- Leads a robot's cables through the middle of its elbow reducer, and keeps them away from moving parts and grease.
- Datum: floor of the reducer's room in the elbow housing; distances run toward the lower arm.
- At the datum the housing has a 45 mm hole, 16 mm deep. The tube stands still in it and must seal there.
- Round the tube turn a gear with a 56 mm bore (1 to 20 mm), the reducer's input with a 48 mm bore (16 to 46 mm, up to 800 rpm) and its output with a 50 mm bore (46 to 84 mm).
- A 45 × 62 × 8 mm lip seal in the lower arm sits at 84 to 92 mm and runs on the tube at up to 20 rpm. Beyond it the arm has a 52 mm hole.
- Free bore for the cables: at least 35 mm. 300 a year.

Between the 48 mm input and the cables there is room for one thin sleeve. It is turned from C45 tube, 45 mm outside and 39 mm inside. The 3 mm wall leaves 1.5 mm of air to the fast input.

Apart from a short collar and a tapered end, one outside diameter serves the whole length, because the seal also wants 45 mm. At 20 rpm its lip moves at only π × 0.045 × 20 / 60 = 0.05 m/s, so the surface can stay unhardened. The tube ends at 93 mm, 1 mm past the seal. A 0.8 mm chamfer would be too small to lead the lip safely over the end: it would leave 45 − 2 × 0.8 = 43.4 mm there, and a 45 mm shaft should start at about 41.5 mm, or the lip can catch and fold when the tube is pushed in. So this end tapers from 45 mm at 89 mm to 41.5 mm at 93 mm. The lip faces the reducer and runs at about 86 mm, clear of the taper. Inside, a 0.8 mm chamfer is enough, for the cables' sake: it opens the bore to 40.6 mm and leaves an end face (41.5 − 40.6) / 2 = 0.45 mm wide.

At the housing, a spigot 14 mm long slips into the hole with 0.04 mm of play and is bonded, which holds it and seals it. A 49 mm collar, 6 mm long, rests on the floor and sets the depth. It passes inside the gear's 56 mm bore with 3.5 mm to spare all round.

The part in build123d (millimetres):

```python
"""Elbow tube. The brief's datum, the housing's floor, is at z = 24; +z runs toward the lower arm."""

import math
from dataclasses import dataclass
from build123d import *

def oblong(x0, x1, y0, y1, radius=0):
    return [(x1, y0, radius), (x1, y1, radius), (x0, y1, radius), (x0, y0, radius)]


@dataclass
class Round:
    """A turned piece. outside, inside: z, diameter, z, diameter ... z; grooves: (z, width, diameter); edge: chamfer; lead: a longer one at the far end;
    tips: a longer one at both ends of the largest diameter, where teeth slide into mesh."""
    outside: tuple
    inside: tuple = ()
    edge: float = 0.5
    grooves: tuple = ()
    teeth: "Bevel" = None
    lead: float = 0
    tips: float = 0

    def section(self):
        """Corners (radius, z) of the half section; a bevel gear's blank has its tip cone at the low end."""
        def corners(row):
            return [(row[k] / 2, row[k + side]) for k in range(1, len(row), 2) for side in (-1, 1)]

        points = corners(self.outside) + corners(self.inside or (self.outside[0], 0, self.outside[-1]))[::-1]
        section = []
        for k, (r, z) in enumerate(points):
            back, on = (Vector(*points[(k + side) % len(points)]) - Vector(r, z) for side in (-1, 1))
            if self.teeth and k in (0, len(points) - 1):
                section.append((r, self.teeth.tip_level(r)))
            elif r > 0 and on.cross(back).Z > 0:
                edge = self.tips if self.tips and 2 * r == max(self.outside[1::2]) else self.edge
                size = self.lead if self.lead and k == len(self.outside) - 2 else min(edge, 0.4 * back.length, 0.4 * on.length)
                section += [(r + way.X * size / way.length, z + way.Y * size / way.length) for way in (back, on)]
            else:
                section.append((r, z))
        return section


SLIP = 0.04
ELBOW_TUBE = Round((10, 45 - SLIP, 24, 49, 30, 45, 117), (10, 39, 117), 0.8)
SEAL_LEAD = (113, 41.5)  # the taper that leads the seal's lip over the far end: the level where it starts, and its diameter at the end


def outline(corners, grow=0.0):
    """A face on XY through corners (x, y) or (x, y, radius), grown all round."""
    points = [Vector(*c[:2]) for c in corners]
    if sum(a.cross(b).Z for a, b in zip(points, points[1:] + points[:1])) < 0:
        return outline(corners[::-1], grow)
    ends = []
    for k, point in enumerate(points):
        into, away = (point - points[k - 1]).normalized(), (points[(k + 1) % len(points)] - point).normalized()
        turn = math.atan2(into.cross(away).Z, into.dot(away))
        outward = (into + away).normalized().cross(Vector(0, 0, 1))
        point += outward * (grow / math.cos(turn / 2))
        radius = max(corners[k][2] + math.copysign(1, turn) * grow, 2) if corners[k][2:] and corners[k][2] else 0
        run, sag = radius * abs(math.tan(turn / 2)), math.copysign(radius * (1 / math.cos(turn / 2) - 1), turn)
        ends.append((point - into * run, point - outward * sag, point + away * run))
    with BuildSketch() as sketch:
        with BuildLine():
            for k, (start, middle, end) in enumerate(ends):
                Line(ends[k - 1][2], start)
                if (end - start).length > 1e-6:
                    ThreePointArc(start, middle, end)
        make_face()
    return sketch.face()


def spin(corners, place=Location(), mode=Mode.ADD):
    """Revolves a half section (radius, z) about the z axis of a place."""
    return revolve(place * (Plane.XZ * outline(corners)), Axis(place), mode=mode)


shape = ELBOW_TUBE

with BuildPart() as piece:
    spin(shape.section())
    for z, width, diameter in shape.grooves:
        spin(oblong(diameter / 2, diameter / 2 + 2, z, z + width), mode=Mode.SUBTRACT)
    start, tip = SEAL_LEAD
    outside, end = shape.outside[-2:]
    spin([(outside / 2, start), (outside / 2 + 1, start), (outside / 2 + 1, end), (tip / 2, end)], mode=Mode.SUBTRACT)

result = piece.part
```
